This part locks the folding joint of a drone's arm and is worked by hand, without tools. Measure along the arm from the joint's face, outward positive.

- Fixed half: a cone, 38 mm in diameter at -29 and 35.8 at -18, then 35.8 plain to 0. The hinge pin lies inside it at -9.
- Folding half: external thread M36 x 2 from +1 to +54. A rivet head of 6.7 mm stands at +47.5, out to a radius of 18.3.
- Unlocked, nothing of the part may reach inward of 0, and it must stay on the thread.
- With the arm folded, its inner end, run back two turns, enters an arc groove of radii 18.3 and 24.3 about the arm's axis.

Lift closes the joint. At a hard landing 25 N m tries to open it. It must not shake loose. Outdoors, with dust. We need 600 a year.

The lock must grip the cone, bear on the thread and then clear the joint completely. A sleeve 47 mm long does this, turned from 6061 with cone and thread in one chucking so that they run true.

The 7 mm cone narrows from 37.6 to 36.2 mm, about 5.7° a side, so it jams and keeps the thread from turning. Its throat still passes over the M36 thread. Locked, the sleeve starts at -27; 14 turns move it 28 mm, clear of the face. The thread, 12 mm long, then stops just short of the rivet. The bore is 39 mm on both sides of the thread, so the outer skirt passes the rivet's head.

The landing load turns about the pin, 14.5 mm outward of the middle of the sleeve's cone: 25 N m presses the cone with about 1.7 kN. The outside is 46 mm, which enters the groove. Eight flutes, 1.5 mm deep, give grip and leave a 2 mm wall.

CAD program (build123d, mm):

```python
"""Lock sleeve. Screws inward, against z, over the pin, until it jams on the fixed half's cone. Its skirt passes over the rivet's head.

z runs outward from the sleeve's inner end, which when locked lies at -27 from the joint's face.
CONE_X, CONE_END and SLEEVE_X count from a point 104 mm inward of that face.
"""

from math import cos, radians, sin
from build123d import *

COLLAR_D = 38
NOSE_D = 35.8
CONE_X, CONE_END = 75, 86  # the sleeve jams on this 5.7 degree cone and so keeps its own thread from turning
LOCK_M = 36
SLEEVE_X, SLEEVE_L, SLEEVE_D, SLEEVE_RIM = 77, 47, 46, 5
SLEEVE_CONE, SLEEVE_NUT, SLEEVE_RECESS = 7, (31, 43), 39  # the first two from the sleeve's mouth; the recess is a diameter
FLUTES, FLUTE_R, FLUTE_DEPTH = 8, 8, 1.5
LOW = (Align.CENTER, Align.CENTER, Align.MIN)
CUT = Mode.SUBTRACT


def polar(r, angle):
    return r * cos(radians(angle)), r * sin(radians(angle))


def ring_of(r, count, start=0):
    return [polar(r, start + 360 * i / count) for i in range(count)]


def rounds(points, d, z0, z1, mode=Mode.ADD):
    """Upright bosses or holes."""
    with Locations(*[(x, y, z0) for x, y in points]):
        Cylinder(d / 2, z1 - z0, align=LOW, mode=mode)


def turned(profile, axis=Axis.Z, mode=Mode.ADD):
    """A profile of (radius, length) points, revolved about z or x."""
    with BuildSketch(Plane.XZ if axis == Axis.Z else Plane.XY) as half:
        Polygon(*(profile if axis == Axis.Z else [(x, r) for r, x in profile]), align=None)
    revolve(half.sketch, axis, mode=mode)


def cone_r(x):
    return (COLLAR_D + (NOSE_D - COLLAR_D) * (x - CONE_X) / (CONE_END - CONE_X)) / 2


SLEEVE_MOUTH_R, SLEEVE_THROAT_R = cone_r(SLEEVE_X), cone_r(SLEEVE_X + SLEEVE_CONE)

r, recess, (near, far) = SLEEVE_D / 2, SLEEVE_RECESS / 2, SLEEVE_NUT
with BuildPart() as sleeve:
    turned([(SLEEVE_MOUTH_R, 0), (r - 1, 0), (r, 1), (r, SLEEVE_L - 1), (r - 1, SLEEVE_L), (recess, SLEEVE_L), (recess, far), (LOCK_M / 2, far), (LOCK_M / 2, near),
            (recess, near), (recess, SLEEVE_CONE + 1), (SLEEVE_THROAT_R, SLEEVE_CONE + 1), (SLEEVE_THROAT_R, SLEEVE_CONE)])
    rounds(ring_of(r + FLUTE_R - FLUTE_DEPTH, FLUTES), 2 * FLUTE_R, 0, SLEEVE_L - SLEEVE_RIM, CUT)

result = sleeve.part
```
